- Last rotating piece of a planetary gear motor. Three planets push it round, and it turns a plug-in cross axle.
- Datum: the motor's outer face, on the axis; depth runs inward.
- Axle: 4.8 mm across, 1.8 mm arms; enters to 7.7 mm, with a notch 4.6 mm across at 3.9 mm. A hand fits and removes it.
- Bearing: a PA6 bore from 0 to 7.8 mm, 7.6 mm across at mid-depth and 7.68 mm at its ends.
- Cover behind it: bore 7.8 mm; its inner face at 8.8 mm takes thrust.
- Planets: PA6, bores 3.1 mm, three at 120° on a 6 mm radius, from 10.4 to 13.4 mm.
- Room: 18.8 mm across inside the ring's teeth; the next rotor begins at 10.4 mm within 2.8 mm of the axis, and at 13.55 mm elsewhere.
- 0.065 N m at stall, 210 rpm at most.
- Two per robot, 60,000 a year.

Bearing and planets are PA6, so this piece is acetal, and both pairs run dry on unlike plastics. One moulding combines journal, flange and planet pins, which leaves no joint in the torque path.

The flange is 16.4 mm across and 1.3 mm thick, with 0.15 mm of end play to the cover. Its three pins are 2.9 mm across and 3 mm long. At stall each takes 65 / (3 × 6) = 3.6 N, about 1.65 mm from its root, which gives 2.5 MPa.

The journal widens from 7.3 mm at its free end, so it draws from the mould, and keeps about 0.2 mm of clearance in the bore.

The cross socket's floor lies 7.8 mm from the datum and stops the axle. It is tightest there, 1.78 mm on the 1.8 mm arms. Two bumps at 3.9 mm click into the notch. The mould's core pulls off over them.

CAD program (CadQuery, mm):

```python
"""Output carrier. The motor's outer face lies on z = 0, and depth runs toward -Z. The cross socket ends 7.8 mm below that face: the axle stops on the floor, where the socket grips it."""

import math
import cadquery as cq

PLAY = 0.1  # the journal's end stays this far inside the motor's outer face
BEAM_T = 7.8
HOLE_D = 4.9
DRAFT = 0.6
SLOPE = math.tan(math.radians(DRAFT))
AXLE_ARM, AXLE_GRIP = 1.8, 0.02  # the system's cross axle, and a grip that a child's hand overcomes
DETENT_D = 4.7
DETENT_W = 1
DETENT_LAND = 0.5
DETENT_RAMP = 10
COVER_T = 1
LEAD_IN = 0.3
RING_FRONT = -BEAM_T - COVER_T
FINE_MODULE = 0.5
SUN_TEETH = 9
PLANET_TEETH = 15
PLANETS = 3
PLANET_T = 3
PLANET_PIN = 2.9
PLANET_AT = FINE_MODULE * (SUN_TEETH + PLANET_TEETH) / 2
CARRIER_D, CARRIER_T, END_PLAY = 16.4, 1.3, 0.15
OUTPUT_FACE = RING_FRONT - END_PLAY - CARRIER_T  # where the planet pins begin
JOURNAL_D = 7.4


def cross(plane, d, arm):
    """A cross with rounded ends, drawn on the given workplane."""
    r, a = d / 2, arm / 2
    x = math.sqrt(r**2 - a**2)
    return (
        plane.moveTo(x, -a)
        .threePointArc((r, 0), (x, a))
        .lineTo(a, a)
        .lineTo(a, x)
        .threePointArc((0, r), (-a, x))
        .lineTo(-a, a)
        .lineTo(-x, a)
        .threePointArc((-r, 0), (-x, -a))
        .lineTo(-a, -a)
        .lineTo(-a, -x)
        .threePointArc((0, -r), (a, -x))
        .lineTo(a, -a)
        .close()
    )


def cross_socket(depth):
    """A drafted cross hole from z = 0, where it grips an axle's arms, up to its mouth."""
    grow = 2 * SLOPE * depth
    floor = cross(cq.Workplane("XY"), HOLE_D, AXLE_ARM - AXLE_GRIP)
    mouth = cross(floor.workplane(offset=depth), HOLE_D + grow, AXLE_ARM - AXLE_GRIP + grow)
    return mouth.loft(ruled=True)


def ramp_run(rise, angle=DETENT_RAMP):
    return rise / math.tan(math.radians(angle))


def detent():
    """Two ramped bumps about z = 0, in opposite arms of a cross hole."""
    r, land, rise = DETENT_D / 2, DETENT_LAND / 2, 0.2
    bump = (
        cq.Workplane("XZ")
        .polyline([(r, -land), (r + rise, -land - ramp_run(rise)), (r + rise, land + ramp_run(rise)), (r, land)])
        .close()
        .extrude(DETENT_W / 2, both=True)
    )
    return bump.mirror("YZ", union=True)


def post(d, height):
    """A drafted post, d across at its free end on z = 0, that widens toward height."""
    return (
        cq.Workplane("XZ")
        .polyline([(0, 0), (d / 2, 0), (d / 2 + SLOPE * abs(height), height), (0, height)])
        .close()
        .revolve(360, (0, 0, 0), (0, 1, 0))
    )


def carrier_plate(face):
    return (
        cq.Workplane("XY", origin=(0, 0, face))
        .circle(CARRIER_D / 2)
        .extrude(CARRIER_T)
        .polarArray(PLANET_AT, 0, 360, PLANETS)
        .circle(PLANET_PIN / 2)
        .extrude(-PLANET_T)
        .faces("<Z")
        .edges()
        .chamfer(LEAD_IN)
    )


result = (
    carrier_plate(OUTPUT_FACE)
    .union(post(JOURNAL_D - 0.1, OUTPUT_FACE + CARRIER_T + PLAY).translate((0, 0, -PLAY)))
    .faces(">Z")
    .edges()
    .chamfer(LEAD_IN)
    .cut(cross_socket(BEAM_T).translate((0, 0, -BEAM_T)))
    .union(detent().translate((0, 0, -BEAM_T / 2)))
)
```
